Two identical gear stages sit side by side in a robot's wrist, and each needs a driven gear on its output shaft.

From the outer face of the shaft's last bearing inner ring (17 mm across): the shaft is 8 mm up to 16 mm, then goes on as an M6 stud with washer (12 mm) and nut. That nut preloads the whole bearing set through your part, and up to 3.1 kN of gear thrust passes the same way. A 2 mm wide key runs from 2 to 12 mm and stands 0.8 mm proud.

A fixed retainer with an 18 mm hole surrounds the shaft from 0.5 to 5.5 mm. The driving pinion has 21 teeth, module 1, 20° pressure angle, at 22 mm centres; its teeth lie from 8.5 to 16.5 mm.

Torque peaks at 2.1 Nm, reversing, up to 4,320 rpm, in oil. We need 3,000 a year.

This gear is also a clamping sleeve: nut force and thrust run through it into the bearings. So both end faces are square to a ground bore, and the hub is solid. Drawn up fully, an M6 nut of class 8 pulls about 10 kN. With the 3.1 kN of thrust that is at most 13.1 kN on about 55 mm² under the washer, or 240 MPa, which hardened steel takes easily.

The teeth follow from the centres: 2 × 22 − 21 = 23. They are 8 mm wide, level with the pinion's. A 16 mm hub, 8.5 mm long, carries them over the retainer; it turns in the 18 mm hole with 1 mm a side and presses only on the inner ring.

The overall length of 16.5 mm is 0.5 mm more than the plain shaft, so the nut always clamps the gear and never the shaft's step.

I make it from 16MnCr5, turned, broached, hobbed and case-hardened. The keyway leaves 3 mm of hub above it. The key sees 2.1 / 0.004 = 525 N, about 80 MPa on its flank.

CAD program (build123d, mm):

```python
"""Wrist wheel."""

import math
from collections import namedtuple
from functools import cache
from build123d import *

LEAD = 0.5  # lead-in chamfer
BACKLASH = 0.05  # of the module, on each gear
KEY = {8: (2, 0.8, 2), 9: (3, 1.2, 3), 12: (4, 1.5, 4), 14: (5, 2, 5), 19: (6, 2.5, 6), 25: (8, 3, 7)}  # DIN 6885 by shaft: width, height above it, height
Gear = namedtuple("Gear", "module teeth face bore hub hub_h")
WRIST_WHEEL = Gear(1, 23, 8, 8, 16, 8.5)


def polar(radius, angle, about=(0, 0)):
    return about[0] + radius * math.cos(math.radians(angle)), about[1] + radius * math.sin(math.radians(angle))


def circle_of(d, count, start=0, about=(0, 0)):
    return [polar(d / 2, start + k * 360 / count, about) for k in range(count)]


def on_z(z, x=0, y=0, way=1):
    return Plane((x, y, z), x_dir=(1, 0, 0), z_dir=(0, 0, way))


CUT = Mode.SUBTRACT


def polygon(points, plane=Plane.XY):
    return plane * Face(Wire.make_polygon([(*p, 0) for p in points]))


def prism(points, plane, height, mode=Mode.ADD):
    extrude(polygon(points, plane), height, dir=plane.z_dir, mode=mode)


def turned(profile, plane=Plane.XY, mode=Mode.ADD):
    """Revolves (radius, height) points about the plane's normal."""
    revolve(plane * polygon(profile, Plane.XZ), Axis(plane.origin, plane.z_dir), mode=mode)


def block(x0, x1, y0, y1, z0, z1, mode=Mode.ADD):
    prism([(x0, y0), (x1, y0), (x1, y1), (x0, y1)], on_z(z0), z1 - z0, mode)


def stepped(start, *steps, inside=False, lead=LEAD):
    """One side of a turned piece from (diameter, up to height) steps, with a lead-in on each free edge."""
    way, points, z0 = -1 if inside else 1, [], start
    for k, (d, z1) in enumerate(steps):
        first = k == 0 or way * (d - steps[k - 1][0]) > 3 * lead
        last = k == len(steps) - 1 or way * (d - steps[k + 1][0]) > 3 * lead
        points += [(d / 2 - way * lead, z0), (d / 2, z0 + lead)] if first else [(d / 2, z0)]
        points += [(d / 2, z1 - lead), (d / 2 - way * lead, z1)] if last else [(d / 2, z1)]
        z0 = z1
    return points


def bored(start, *steps, lead=LEAD):
    return stepped(start, *steps, inside=True, lead=lead)


def section_of(outside, inside=None):
    return outside + (inside[::-1] if inside else [(0, outside[-1][1]), (0, outside[0][1])])


def keyway_reach(shaft):
    return shaft / 2 + KEY[shaft][1] + 0.2


def keyway(shaft, z0, z1):
    block(0, keyway_reach(shaft), -KEY[shaft][0] / 2, KEY[shaft][0] / 2, z0, z1, CUT)


def flank(module, teeth, backlash):
    """Radius and half angle (degrees) of an involute tooth: at the root, and at three places up its flank."""
    pitch, pressure = module * teeth / 2, math.radians(20)
    base, root, tip = pitch * math.cos(pressure), pitch - 1.25 * module, pitch + module
    involute = lambda a: math.tan(a) - a
    half = lambda r: math.degrees((math.pi * module / 2 - backlash) / (2 * pitch) + involute(pressure) - involute(math.acos(min(base / r, 1))))
    low = max(base, root)
    return [(r, half(r)) for r in (root, low, (low + tip) / 2, tip)]


def gear_face(gear, plane):
    shape, step, edges = flank(gear.module, gear.teeth, BACKLASH * gear.module), 360 / gear.teeth, []
    for k in range(gear.teeth):
        up, down = [polar(r, k * step - a) for r, a in shape], [polar(r, k * step + a) for r, a in shape]
        edges += [Edge.make_three_point_arc(*up[1:]), Edge.make_line(up[3], down[3]), Edge.make_three_point_arc(*down[:0:-1])]
        edges += [Edge.make_line(side[0], side[1]) for side in (up, down) if shape[1][0] > shape[0][0]]
        edges.append(Edge.make_line(down[0], polar(shape[0][0], (k + 1) * step - shape[0][1])))
    return plane * Face(Wire(edges))


def gear_blank(gear):
    """A hub and the toothed disc. Only gears with a bore of 12 or 25 get a narrow land at the hub's end; this one has none."""
    land = [(gear.bore + {25: 8, 12: 5}[gear.bore], 1)] if gear.bore in (25, 12) else []
    return stepped(0, *land, (gear.hub, gear.hub_h), (gear.module * (gear.teeth + 2), gear.hub_h + gear.face), lead=0.2)


def wheel_holes(gear):
    pitch = gear.module * gear.teeth
    return [(*p, round(pitch / 10)) for p in circle_of(0.55 * pitch, 6, 30)] if gear.teeth > 100 else []


def spur_gear(gear):
    with BuildPart() as part:
        extrude(gear_face(gear, on_z(gear.hub_h)), gear.face, dir=(0, 0, 1))
        turned(section_of(gear_blank(gear)[:-4]))
        turned(section_of(bored(0, (gear.bore, gear.hub_h + gear.face), lead=0.3)), mode=CUT)
        keyway(gear.bore, 0, gear.hub_h + gear.face)
        if holes := wheel_holes(gear):
            with Locations(*(h[:2] for h in holes)):
                Cylinder(holes[0][2], 100, mode=CUT)
    return part.part


@cache
def make_wrist_wheel():
    return spur_gear(WRIST_WHEEL)


result = make_wrist_wheel()
```
